In the lift of a rack-carrying robot, this crank is keyed to a cross shaft, and a tie rod from another shaft turns it through about 60°. A roller on the crank raises the load.

- Shaft: 35 mm seat, 20 mm long, with a 10 × 8 mm parallel key sunk 5 mm. The key points toward the roller.
- Roller: 60 mm from the shaft's axis, on the outer side. Its stud is 16 mm in diameter and 32.5 long, the last 17 threaded for an 8 mm nut.
- Tie rod: 67 mm from the axis, also on the outer side and, seen from there, 90° anticlockwise from the roller. It turns on a shoulder screw with a 12 mm shoulder and M10 thread.
- Loads: 3.2 kN down on the roller, 2.9 kN along the tie rod.
- Indoors.
- 1,200 needed each year.

Both pins stand on the same face at right angles, so a flat bell crank does the job. It is laser cut from S355, faced on both sides to 20 mm, bored in one set-up and broached for the key. That thickness matches the shaft's seat and leaves 12.5 mm of roller stud for its nut.

The hub is 52 mm across and the eyes are 30, joined by tangent flanks, with a 12 mm radius in the inner corner. The roller's moment is 3.2 kN × 60 mm = 192 N m. Carried round the bore by walls 43.5 mm apart, it puts 4.4 kN on the thin one of 8.5 × 20 mm: 26 MPa. The keyway points into the roller's arm, where there is metal to spare.

The tie rod's hole is threaded M10, with a 12 mm seat 4 mm deep at its mouth. The screw's shoulder stands in this seat, so the thread takes no shear. The roller's hole is a plain 16 mm bore.

CAD program (build123d, mm):

```python
"""Right rear crank. The shaft's axis is z, the roller's arm points to +x, and the outer face lies underneath, at z = 0."""

import functools
import math
from build123d import *

SIDES = (1, -1)
LIFT_ARMS, TIE_ARMS, TIE_ARM_ANGLE = (45, 60), (50, 67), -90  # front and rear; the angle is from the lift arm
LINK_PIN = 12
LINK_PIN_SINK = 4
ROD_PIN = 16
CRANK_T = 20
CRANK_HUB = 52
CRANK_BORE = 35
CRANK_EYE = 30
KEY_W = 10
KEY_H = 8
KEY_DEPTH = 5
PITCH = {3: 0.5, 4: 0.7, 5: 0.8, 6: 1, 8: 1.25, 10: 1.5}
CLEARANCE = {3: 3.4, 4: 4.5, 5: 5.5, 6: 6.6, 8: 9}
PIN_THREAD = 10
LEAD_IN = 0.5
TAP_RUN_OUT = 3  # pitches of drilled hole under a blind thread
REAMER_RUN_OUT = 0.5  # drilled hole under a blind reamed one


def tan(degrees):
    return math.tan(math.radians(degrees))


def polar(radius, degrees, centre=(0, 0)):
    return centre[0] + radius * math.cos(math.radians(degrees)), centre[1] + radius * math.sin(math.radians(degrees))


def heading(start, end):
    return math.degrees(math.atan2(end[1] - start[1], end[0] - start[0]))


def facing(origin, way):
    """A place whose z axis points along way."""
    return Location(Plane(origin, z_dir=way))


def blind_thread(d, depth):
    """The room of a blind tapped hole, from z = 0 down."""
    core = d - PITCH[d]
    bottom = depth + TAP_RUN_OUT * PITCH[d]
    with BuildPart() as room:
        with BuildSketch(Plane.XZ):
            Polygon((0, 0), (0, -bottom - core / 2 / tan(59)), (core / 2, -bottom), (core / 2, -depth), (d / 2, -depth), (d / 2, 0), align=None)
        revolve(axis=Axis.Z)
    return room.part


def revolved(*profile):
    """A solid of revolution about z from (radius, z) corners."""
    with BuildPart() as body:
        with BuildSketch(Plane.XZ):
            with BuildLine():
                Polyline(*profile, close=True)
            make_face()
        revolve(axis=Axis.Z)
    return body.part


def reamer_drill(d):
    return round(d - (0.5 if d > 13 else 0.2), 1)


def hole_room(mouth, way, kind, d, depth):
    if kind == "blind":
        room = blind_thread(d, depth)
    elif kind == "seat":  # blind, reamed, with a lead-in
        r, core, floor = d / 2, reamer_drill(d) / 2, depth + REAMER_RUN_OUT
        room = revolved((0, 0), (r + LEAD_IN, 0), (r, -LEAD_IN), (r, -depth), (core, -depth), (core, -floor), (0, -floor - core / tan(59)))
    elif kind == "sunk":  # for an ISO 10642 head
        room = revolved((0, 0), (1.12 * d, 0), (CLEARANCE[d] / 2, CLEARANCE[d] / 2 - 1.12 * d), (CLEARANCE[d] / 2, -depth), (0, -depth))
    else:
        room = revolved((0, 0), (d / 2, 0), (d / 2, -depth), (0, -depth))
    return facing(mouth, -Vector(way)) * room


def lever(*eyes):
    """The outline drawn taut round two eyes, each (centre, radius)."""
    (a, ra), (b, rb) = eyes
    along, spread = heading(a, b), math.degrees(math.acos((ra - rb) / math.dist(a, b)))
    with BuildSketch() as outline:
        with BuildLine():
            tips = [polar(r, along + s * spread, c) for c, r in eyes for s in SIDES]
            ThreePointArc(tips[0], polar(ra, along + 180, a), tips[1])
            Line(tips[1], tips[3])
            ThreePointArc(tips[3], polar(rb, along, b), tips[2])
            Line(tips[2], tips[0])
        make_face()
    return outline.sketch


def keyed_bore(d, height, key_w, key_reach):
    """A hub's bore with its lead-ins and a DIN 6885 keyway toward +x."""
    r, c = d / 2, LEAD_IN
    with BuildPart() as room:
        add(revolved((0, 0), (r + c, 0), (r, c), (r, height - c), (r + c, height), (0, height)))
        Box(key_reach, key_w, height, align=(Align.MIN, Align.CENTER, Align.MIN))
    return room.part


CRANK_EYES = [((lift, 0), polar(tie, TIE_ARM_ANGLE)) for lift, tie in zip(LIFT_ARMS, TIE_ARMS)]  # front, rear
HUB_KEYWAY = KEY_H - KEY_DEPTH + 0.3


def eye_screw_hole(reach, angle):
    """For a set screw that holds a pin, into the tip of a crank's arm. The right rear crank has none."""
    return (*polar(reach + CRANK_EYE / 2, angle), CRANK_T / 2), (*polar(-1, angle), 0), "tapped", 6, (CRANK_EYE - ROD_PIN) / 2 + 1


BELL_CRANK_SCREW_HOLES = [eye_screw_hole(TIE_ARMS[0], TIE_ARM_ANGLE)]


def crank_holes(rear, left):
    """Seats for shoulder screws on its outer face, those on its inner face, and plain H7 bores for a pin or a roller's stud."""
    lift, tie = CRANK_EYES[rear]
    if rear:
        return [tie], [], [lift]
    return ([], [lift], [tie]) if left else ([tie], [lift], [])


@functools.cache
def bell_crank_outline(rear):
    with BuildSketch() as outline:
        add([lever(((0, 0), CRANK_HUB / 2), (at, CRANK_EYE / 2)) for at in CRANK_EYES[rear]])
        fillet(outline.vertices().sort_by_distance((*polar(CRANK_HUB / 2, TIE_ARM_ANGLE / 2), 0))[0], 12)
    return outline.sketch


rear = True
left = False

outer, inner, plain = crank_holes(rear, left)
with BuildPart() as crank:
    extrude(bell_crank_outline(rear), amount=CRANK_T, dir=(0, 0, 1))
    add(keyed_bore(CRANK_BORE, CRANK_T, KEY_W, CRANK_BORE / 2 + HUB_KEYWAY), mode=Mode.SUBTRACT)
    with Locations(*[Pos(*at, CRANK_T) for at in outer], *[Pos(at) * Rot(180, 0, 0) for at in inner]):  # the shoulders stand in H7 seats, which take their shear
        CounterBoreHole(PIN_THREAD / 2, LINK_PIN / 2, LINK_PIN_SINK)
    for at in plain:
        with Locations(at):
            Hole(ROD_PIN / 2)
    if left and not rear:
        add([hole_room(*hole) for hole in BELL_CRANK_SCREW_HOLES], mode=Mode.SUBTRACT)
    if not left:
        mirror(about=Plane.XY.offset(CRANK_T / 2), mode=Mode.REPLACE)

result = crank.part
```
